A steel rack, 6 mm high, slides 46.5 mm to and fro at 3 mm/s and turns a pinion. The teeth push it away from the pinion with up to 103 N. Something must back it, opposite the pinion, and let us set the mesh without wearing the rack.

The push comes from a brass adjuster, M8 × 1 and 8 mm long, with a 4 mm hexagon hole right through it for the key. Its end face is flat out to 6.8 mm diameter and can stand up to 3 mm from the rack's back. Your part goes in through the adjuster's tapped hole, whose core is 7 mm, before the adjuster does. It must not fall out of line while the adjuster is being turned. Quantity: 40 a year, one in each crane.

Acetal slides on steel almost dry and wears before the rack does, so the pad is a plain acetal button turned from rod.

Its head is 6.5 mm across, which passes the 7 mm core. A 0.3 mm chamfer round its front leaves a face of 5.9 mm against the rack, almost the rack's full 6 mm height. On about 27 mm² the 103 N makes 3.8 MPa. Behind, the adjuster's hexagon hole takes away some support: about 19 mm² remains, at 5.4 MPa, still modest for acetal at 3 mm/s. The head is 2 mm thick, within the 3 mm available.

A stem of 3.9 mm sits in the 4 mm hexagon and keeps the pad centred, yet lets the adjuster turn round it. The stem is 3 mm long, so 5 mm of hexagon remains for the key. A 0.3 mm chamfer leads it in.

CAD program (FreeCAD, mm):

```python
"""Rack pad."""

import FreeCAD as App
import Part
from FreeCAD import Vector

EDGE = 0.3  # lead-in chamfer
ADJUSTER_HEX = 4
PAD_D, PAD_T, PAD_STEM = 6.5, 2, 3

stem = Part.makeCylinder((ADJUSTER_HEX - 0.1) / 2, PAD_STEM, Vector(0, 0, -PAD_STEM))
pad = Part.makeCylinder(PAD_D / 2, PAD_T)
piece = stem.fuse(pad).removeSplitter()

# the outer rims at both ends
rims = [e for e in piece.Edges
        if abs(e.CenterOfMass.z + PAD_STEM) < 1e-4 or abs(e.CenterOfMass.z - PAD_T) < 1e-4]

result = piece.makeChamfer(EDGE, rims)
Part.show(result)
```
